This part takes the torque of three planet gears and carries a vehicle's drive wheel. Distances run outward from its gear-side face.

- Three hardened 8 mm planet pins lie on a 51 mm circle and are held only here. The planets' ends stop 0.5 mm short of the face.
- A fixed housing with a 72 mm bore surrounds the gear end.
- Two ball bearings, 40 mm bore and 7 mm wide, begin at 8.6 and 22.6 mm. Their inner rings are 44.2 mm in outside diameter. A 7 mm sleeve follows each.
- The wheel hub seats at 36.6 mm. It is 9 mm thick, with a 10 mm centre bore, four M6 screws on a 27 mm circle, and a 4 mm dowel on that circle midway between two screws.
- 49 N·m peak, 1,300 N radial on a hump, 210 rpm.
- Greased and sealed inside; 600 a year.

Planet carrier and wheel shaft are one piece, so no joint has to pass 49 N·m between them. It is turned from a C45 billet, with holes and threads cut on the mill and the bearing seat ground.

The gear end is a flange 68 mm in diameter and 6 mm thick, which clears the housing by 2 mm. Each pin carries 49 / (3 × 0.0255) = 640 N. The pins press into 7.98 mm holes with a countersunk entry.

A 42.5 mm shoulder, 2.6 mm long, meets the first bearing's inner ring only. From there one 40.01 mm diameter runs 28 mm, for both bearings and sleeves.

Threads on the 27 mm circle leave 3.5 mm of wall outside an M6. They are 14 mm deep. A pilot, 9.97 mm in diameter and 8 mm long, centres the wheel. If the screws' grip slips, the dowel takes 49 / 0.0135 = 3.6 kN. Its hole is a press fit.

CAD program (build123d, mm):

```python
"""Output shaft. Its axis is z, which runs outward to the wheel; the gear-side face lies on z = 37.4."""

import math
from build123d import *

ARM_T = 10
MODULE = 1
SUN_TEETH = 27
PLANET_TEETH = 24
PLANETS = 3
ORBIT = MODULE * (SUN_TEETH + PLANET_TEETH) / 2
GEAR_W = 10
GEAR_GAP = 0.2
WASHER_T = 1
SHIM_T = 0.3
CARRIER_D, CARRIER_T = 68, 6  # the pins are pressed in flush with its back
PLANET_PIN = 8
PIN_MOUTH = 8.6
RING_RECESS = 2
RECESS_FLOOR = ARM_T - RING_RECESS
STAGE1_Z = RECESS_FLOOR + WASHER_T + GEAR_GAP
CARRIER_Z = STAGE1_Z + GEAR_W + GEAR_GAP + SHIM_T
STAGE2_Z = CARRIER_Z + CARRIER_T + WASHER_T + GEAR_GAP
OUTPUT_Z = STAGE2_Z + GEAR_W + GEAR_GAP + SHIM_T
BEARING_BORE = 40
BEARING_W = 7
SLEEVE_L = 7
ABUTMENT_D = 42.5
ABUTMENT_L = 2.6
BEARING_Z = [OUTPUT_Z + CARRIER_T + ABUTMENT_L + k * (BEARING_W + SLEEVE_L) for k in (0, 1)]
SEAL_Z = BEARING_Z[1] + BEARING_W
DISC_Z = SEAL_Z + SLEEVE_L
PILOT_D = 10
PILOT_L = 8
WHEEL_PCD = 27
DOWEL_D = 4
DOWEL_L = 12
WHEEL_THREAD = 14
PIN_FIT = 0.02
SLIP_FIT = 0.03
LEAD_IN = 0.5
BEARING_FIT = 0.01
PITCH = {3: 0.5, 4: 0.7, 5: 0.8, 6: 1}
DOWN = (Align.CENTER, Align.CENTER, Align.MAX)


def circle_of(diameter, count, start=0):
    return [polar(diameter / 2, math.radians(start + 360 * k / count)) for k in range(count)]


def polar(radius, angle):
    return radius * math.cos(angle), radius * math.sin(angle)


PLANET_PINS = circle_of(2 * ORBIT, PLANETS)
WHEEL_SCREWS = circle_of(WHEEL_PCD, 4)
DOWEL_AT = polar(WHEEL_PCD / 2, math.radians(45))


def contour(steps, bore=False, lead=LEAD_IN):
    """The (radius, z) line of a stepped shaft or bore from (diameter, from, to) steps; edges that stand out get a lead-in."""
    line, way = [], -1 if bore else 1
    for k, (diameter, z0, z1) in enumerate(steps):
        r = diameter / 2
        first = lead and (k == 0 or way * (diameter - steps[k - 1][0]) > 2 * lead)
        last = lead and (k == len(steps) - 1 or way * (diameter - steps[k + 1][0]) > 2 * lead)
        line += [(r - way * lead, z0), (r, z0 + lead)] if first else [(r, z0)]
        line += [(r, z1 - lead), (r - way * lead, z1)] if last else [(r, z1)]
    return line


def half_section(outside, inside=None):
    """The face between an outer and an inner (radius, z) line, ready to revolve about z."""
    inside = inside or [(0, outside[0][1]), (0, outside[-1][1])]
    with BuildSketch(Plane.XZ) as section:
        Polygon(*outside, *inside[::-1], align=None)
    return section.sketch


OUTPUT_OUTSIDE = contour([(CARRIER_D, OUTPUT_Z, OUTPUT_Z + CARRIER_T), (ABUTMENT_D, OUTPUT_Z + CARRIER_T, BEARING_Z[0]),
                          (BEARING_BORE + BEARING_FIT, BEARING_Z[0], DISC_Z), (PILOT_D - SLIP_FIT, DISC_Z, DISC_Z + PILOT_L)], lead=0.4)


def pin_holes(z):
    """The planet pins' holes with their lead-ins, cut into the carrier that is being built."""
    with Locations(Plane.XY.offset(z).reverse()), Locations(*PLANET_PINS):
        CounterSinkHole((PLANET_PIN - PIN_FIT) / 2, PIN_MOUTH / 2, CARRIER_T, counter_sink_angle=90)


with BuildPart() as shaft:
    revolve(half_section(OUTPUT_OUTSIDE), Axis.Z)
    pin_holes(OUTPUT_Z)
    with Locations((0, 0, DISC_Z)):
        with Locations(*WHEEL_SCREWS):
            Cylinder(6 / 2, WHEEL_THREAD, align=DOWN, mode=Mode.SUBTRACT)
            Cylinder((6 - PITCH[6]) / 2, WHEEL_THREAD + 3, align=DOWN, mode=Mode.SUBTRACT)
        with Locations(DOWEL_AT):
            Cylinder((DOWEL_D - PIN_FIT) / 2, DOWEL_L / 2 + 1, align=DOWN, mode=Mode.SUBTRACT)

result = shaft.part
```
